A chip's lead presses on this contact, which carries its current to a test board. Datum: middle of the lead's seat, x along the contact, z up from the board face; mm.
- Lead underside at z 7. It moves down 0.5 in use and up to 0.8 while the lid is being shut.
- Force 0.3 to 0.5 N at 0.5 travel; 1 A; at most 50 mΩ from lead to board.
- The plastic body gives a slot 0.35 wide with its floor at z 3, from x −1.9 to 7.75. A comb of the same slot width guides the moving end from x −2.2 to −0.8, up to z 5.9.
- A hole 0.84 × 0.35 passes through the floor at x −1.4, from z 3 to 0.6.
- Board: Ø0.7 plated hole at x −1.4, 1.6 thick, soldered.
- −60 to +150 °C, 5,000 closings.
- 150,000 a year.

The slot is 0.35 mm wide, so I stamp the contact from 0.3 mm strip and let it flex in its own plane. Spring-hard beryllium copper combines a yield of about 1,000 MPa with low resistance; gold plating keeps the touching faces clean.

A hairpin folds two flexing legs into the 7.7 mm available. Its legs are 0.34 mm deep. At 0.4 N the start of the bend, 5.8 mm from the lead, sees 0.4 × 5.8 / (0.3 × 0.34² / 6) = 400 MPa, and about 640 MPa at 0.8 mm of travel. The bend thickens to 0.42 mm, where the lever is longest.

A nose under the tip stays in the comb and can land on the foot bar if the tip is pushed too far. The 0.8 mm deep bar spreads the load along the floor. Barbs make the shank 0.94 mm wide, 0.1 mm tight in its hole. The 0.45 mm tail reaches 3 mm below the board face, enough to solder.

The part in CadQuery (millimetres):

```python
"""Contact A, drawn flat: Y is the height above the board face (z in the brief), Z runs through the strip's thickness."""

import cadquery as cq

TIP_Y = 8.8
TIP_Z = 7
LONG_ROWS = (7.4, 9.4)
TAIL_L, TAIL_W = 3, 0.45
STRIP_T = 0.3  # spring-hard, yielding at 1000 MPa or more
TIP_L, TIP_ROOT = 1.3, 1.1
HAIRPIN_X = 5.8
BEAM_W, HAIRPIN_R, BEND_EXTRA, ROOT_X, ROOT_W, ROOT_GAP = 0.34, 0.55, 0.08, 1.5, 0.9, 0.45
FOOT_FROM, FOOT_TO = -1.25, 7.7
FOOT_Z, FOOT_H = 3, 0.8
HAIRPIN_Z = FOOT_Z + FOOT_H + ROOT_GAP + BEAM_W + HAIRPIN_R
NOSE = [(-TIP_L / 2, 6.1), (-1.05, 6.1), (FOOT_FROM, 5.05), (0, 5.05)]  # it lands on the foot bar before the hairpin yields
SHANK_W, BARB, BARB_L, BARB_Z = 0.8, 0.07, 0.5, 1.8  # 0.1 tight over the barbs
PUNCH_R = 0.15
RELIEF_H = 0.6
INNER_TAIL = LONG_ROWS[0] - TIP_Y


def foot_from(tail):
    """Where the foot bar begins: under the nose, or over a tail that lies beyond it."""
    return min(FOOT_FROM, tail - SHANK_W / 2 - BARB)


def nearest(body, point):
    """The corner edge of the body that lies nearest to a point."""
    return body.edges("|Z").edges(cq.selectors.NearestToPointSelector((*point, 0))).val()


tail = INNER_TAIL

foot_top, beam_z = FOOT_Z + FOOT_H, HAIRPIN_Z + HAIRPIN_R
half = [(TAIL_W / 4, -TAIL_L), (TAIL_W / 2, TAIL_W - TAIL_L), (TAIL_W / 2, RELIEF_H - TAIL_W), (SHANK_W / 2, RELIEF_H),
        (SHANK_W / 2, BARB_Z - BARB_L), (SHANK_W / 2 + BARB, BARB_Z), (SHANK_W / 2, BARB_Z + BARB / 2), (SHANK_W / 2, FOOT_Z)]

# Hairpin, thickest in its bend; both legs flex
bend_x, bend_r = HAIRPIN_X + BEND_EXTRA, HAIRPIN_R + BEAM_W
root_end = ROOT_X + ROOT_W
hairpin = (
    cq.Workplane("XY")
    .moveTo(0, beam_z)
    .lineTo(HAIRPIN_X, beam_z)
    .threePointArc((HAIRPIN_X + HAIRPIN_R, HAIRPIN_Z), (HAIRPIN_X, HAIRPIN_Z - HAIRPIN_R))
    .lineTo(ROOT_X, HAIRPIN_Z - HAIRPIN_R)
    # Its root on the foot bar
    .lineTo(ROOT_X, foot_top)
    .lineTo(root_end, foot_top)
    .threePointArc((root_end - ROOT_GAP / 2, foot_top + ROOT_GAP / 2), (root_end, foot_top + ROOT_GAP))
    .lineTo(bend_x, HAIRPIN_Z - bend_r)
    .threePointArc((bend_x + bend_r, HAIRPIN_Z), (bend_x, HAIRPIN_Z + bend_r))
    .lineTo(0, HAIRPIN_Z + bend_r)
    .close()
    .extrude(STRIP_T / 2, both=True)
)
foot = (
    cq.Workplane("XY")
    .moveTo(foot_from(tail), FOOT_Z)
    .lineTo(FOOT_TO, FOOT_Z)
    .lineTo(FOOT_TO, foot_top)
    .lineTo(foot_from(tail), foot_top)
    .close()
    .extrude(STRIP_T / 2, both=True)
)

# Tip, with a nose that stays in the comb; then barbed shank and tail
throat = (NOSE[-1][0], beam_z)
top = [(TIP_L / 2, TIP_Z), (-TIP_L / 2, TIP_Z)]
tip = (
    cq.Workplane("XY")
    .polyline([*NOSE, throat, (TIP_ROOT, beam_z), *top])
    .close()
    .extrude(STRIP_T / 2, both=True)
)
contact = hairpin.union(foot).union(tip)
corners = [nearest(contact, point) for point in [*top, *NOSE, throat, (TIP_ROOT, beam_z + BEAM_W)]]
contact = contact.newObject(corners).fillet(PUNCH_R)

shank = (
    cq.Workplane("XY")
    .polyline([(tail + x, z) for x, z in half] + [(tail - x, z) for x, z in half[::-1]])
    .close()
    .extrude(STRIP_T / 2, both=True)
)

result = contact.union(shank)
```
